Design the propeller guard of a 230 g indoor quadcopter, 300 a year. Four 73 mm propellers turn at x and y ±38.9 mm from the centre. Blade tips run 1.5 mm below the guard's top face, and the propeller screws reach 3.8 mm below it.

Twelve legs hold the guard, three round each propeller axis at 40.3 mm radius: one pointing away from the centre and one 72 degrees to either side. Each leg's tenon fills 2.5 x 4.8 mm and has a shoulder on the top face. The two side legs catch 6.2 mm lower, and the outer one runs on through. Four posts on the x and y axes, 22.8 mm out, have 5 mm feet that end 2 mm below the top face and M2 screws from below. A control board is screwed down on the same axes at 18 mm. The craft hits walls at 1.4 m/s, 0.225 J, and must fit a bay 175 mm wide.

Four rings in one piece suit sintered PA12: tough, stiff enough to hold a small tip gap in flight, and free of tooling at 300 a year. It is printed flat, so the rings bend along the layers.

The side legs catch at 6.2 mm, so the guard is 6 mm high, which also covers the blade tips. The bores are 75.4 mm, 1.2 mm clear of the tips. Walls are 2.6 mm, and neighbours share one of 2.4 mm, which keeps the width to 158.4 mm. Curved bridges of 21 mm radius tie neighbouring rings on the outside.

The leg sockets are 2.8 x 5.1 mm with about 0.15 mm clearance, in bosses blended into the rings; each boss also has a 1.8 mm cross hole. Webs between the rings take the posts in 2 mm deep seats and the board screws in 1.7 mm pilot holes. I estimate 0.38 J before two front rings yield together, to be tested. One ring alone takes half that, so a corner-first hit may bend it.

The blades don't stay clear in such a hit. To stop the craft within the 1.2 mm tip gap takes 0.225 J / 1.2 mm = 188 N on average, 94 N for each of two rings. A free ring yields at about π x 46 MPa x 6.76 mm³ / 39 mm = 25 N. So at 1.4 m/s the rings bend into the turning blades: the pilot must land at once, cut the throttle in the air only if the craft tumbles, and check blades and bores for damage before the next flight.

CAD program (build123d, mm):

```python
"""Guard. z = 0 is its underside, and its top face lies at z = 6.

GUARD_Z and PLATE_Z are heights over the ground: of that underside, and of the plate that the posts hang from.
"""

from math import cos, radians, sin, sqrt
from build123d import *

WHEELBASE = 110
MOTOR_XY = WHEELBASE / 2 / sqrt(2)
CORNERS = (225, 135, 45, 315)  # bearings of the motors: front left, front right, rear right, rear left
GUARD_Z, GUARD_H = 13, 6
PLATE_Z = 37
GUARD_TOP = GUARD_Z + GUARD_H
M2_PILOT = 1.7
PRINT_CLEAR = 2.4
PRINT_PLAY = 0.4
LEAD_IN = 0.3
WHOOP_SQUARE = 25.5
WHOOP_R = WHOOP_SQUARE / sqrt(2)
RING_BORE, BRIDGE_R = 75.4, 21
RING_WALL = 2.6
RING_R = RING_BORE / 2 + RING_WALL
BOSS_W, BOSS_L, BOSS_R, BOSS_HOLE, BOSS_BLEND = 7.6, 6, 43, 1.8, 1.5
SOCKET_R, SOCKET_T, SOCKET_W = 40.3, 2.8, 5.1  # 0.15 clear of a leg's tenon all round
WEB_FROM, WEB_TO, WEB_W = 14.5, 36, 22  # the webs that fill the corners between the rings
POST_R = 22.8
POST_L = 20
POST_FOOT_D = 5
POST_SINK, POST_SEAT_D = GUARD_TOP - (PLATE_Z - POST_L), POST_FOOT_D + PRINT_PLAY
LEG_SPREAD = 72


def toward(angle, length, start=(0, 0), left=0):
    """The point that lies length from start at that bearing, and left to its left."""
    c, s = cos(radians(angle)), sin(radians(angle))
    return (start[0] + length * c - left * s, start[1] + length * s + left * c)


MOTORS = [toward(corner, WHEELBASE / 2) for corner in CORNERS]
POSTS = [toward(angle, POST_R) for angle in (0, 90, 180, 270)]
BOARD_SCREWS = [toward(angle, WHOOP_R) for angle in (0, 90, 180, 270)]

bridge_at = MOTOR_XY + sqrt((RING_R + BRIDGE_R) ** 2 - MOTOR_XY ** 2)
legs = [Location((*motor, 0), corner + k * LEG_SPREAD) for motor, corner in zip(MOTORS, CORNERS) for k in (-1, 0, 1)]
with BuildSketch() as bridge:  # an arc that touches two neighbouring rings
    with Locations((bridge_at, 0)):
        Circle(BRIDGE_R + RING_WALL)
        Circle(BRIDGE_R, mode=Mode.SUBTRACT)
    Polygon((bridge_at, 0), (MOTOR_XY, MOTOR_XY), (MOTOR_XY, -MOTOR_XY), align=None, mode=Mode.INTERSECT)
with BuildPart() as socket:  # the room for a tenon, with its lead-in and the boss's cross hole
    for z, more in ((0, 0), (GUARD_H - LEAD_IN, 0), (GUARD_H, 2 * LEAD_IN)):
        with BuildSketch(Plane.XY.offset(z)), Locations((SOCKET_R, 0)):
            Rectangle(SOCKET_T + more, SOCKET_W + more)
    loft(ruled=True)
    with Locations((SOCKET_R, 0, GUARD_H / 2)):
        Cylinder(BOSS_HOLE / 2, BOSS_L, rotation=(0, 90, 0))
with BuildPart() as guard:
    with BuildSketch() as plan:
        with Locations(*MOTORS):
            Circle(RING_R)
        with Locations(*legs), Locations((BOSS_R - BOSS_L / 2, 0)):
            RectangleRounded(BOSS_L, BOSS_W, 0.5)
        fillet([plan.vertices().sort_by_distance((leg * Pos(RING_R, k * BOSS_W / 2)).position)[0] for leg in legs for k in (-1, 1)], BOSS_BLEND)
        with PolarLocations(0, 4):
            add(bridge.sketch)
        with PolarLocations((WEB_FROM + WEB_TO) / 2, 4):
            Rectangle(WEB_TO - WEB_FROM, WEB_W)
        with Locations(*MOTORS):
            Circle(RING_BORE / 2, mode=Mode.SUBTRACT)
    extrude(amount=GUARD_H)
    with Locations(*legs):
        add(socket.part, mode=Mode.SUBTRACT)
    with Locations(*[(*at, GUARD_H) for at in POSTS]):
        CounterSinkHole(POST_SEAT_D / 2, POST_SEAT_D / 2 + LEAD_IN, POST_SINK, 90)
        Hole(PRINT_CLEAR / 2)
    with Locations(*[(*at, GUARD_H) for at in BOARD_SCREWS]):
        CounterSinkHole(M2_PILOT / 2, M2_PILOT / 2 + LEAD_IN, counter_sink_angle=90)

result = guard.part
```
